Two ball bearings, 17 x 35 x 10, stand on each of two short shafts in a robot's wrist, and an M5 screw at the shaft's end draws both inner rings together with about 5.5 kN; this part sits between those rings and carries that pull past the balls. The outer rings lie either side of a housing land 30.9 mm long and 30 mm in bore and must keep about 0.1 mm of end play, while the shaft between the bearings is 16.92 mm across and each inner ring's face about 22.8 mm. It turns with the shaft at up to 2,080 rpm in grease, and 800 are used a year.

Length is the size that matters. At 31.0 mm the sleeve is 0.1 mm longer than the housing's land, so the screw clamps inner ring, sleeve and inner ring solid, and the balls keep their play.

The outside is 22 mm, just under the inner rings' faces, so the sleeve touches neither balls nor cages. The bore is 17.1 mm, which slides over the shaft.

Chamfers of 0.3 mm at both mouths of the bore leave 134 mm² of end face. The screw's 5.5 kN then gives 41 MPa, which plain C45 carries unhardened. It is turned and oiled; both ends must be square, or the rings would tilt.

CAD program (OpenSCAD, mm):

```openscad
// Cross spacer.

$fn = 96;

LEAD = 0.3;
B6003 = [17, 35, 10];
CROSS_BEARINGS = [35, 76];
CROSS_SPACER = [17.1, 22, CROSS_BEARINGS[1] - CROSS_BEARINGS[0] - B6003[2]];  // takes the end screw's pull past the balls

// A plain sleeve with a lead-in at both mouths.
module bush(bore, d, length, lead) {
    rotate_extrude()
        polygon([
            [bore / 2 + lead, 0],
            [d / 2, 0],
            [d / 2, length],
            [bore / 2 + lead, length],
            [bore / 2, length - lead],
            [bore / 2, lead]
        ]);
}

bush(CROSS_SPACER[0], CROSS_SPACER[1], CROSS_SPACER[2], LEAD);
```
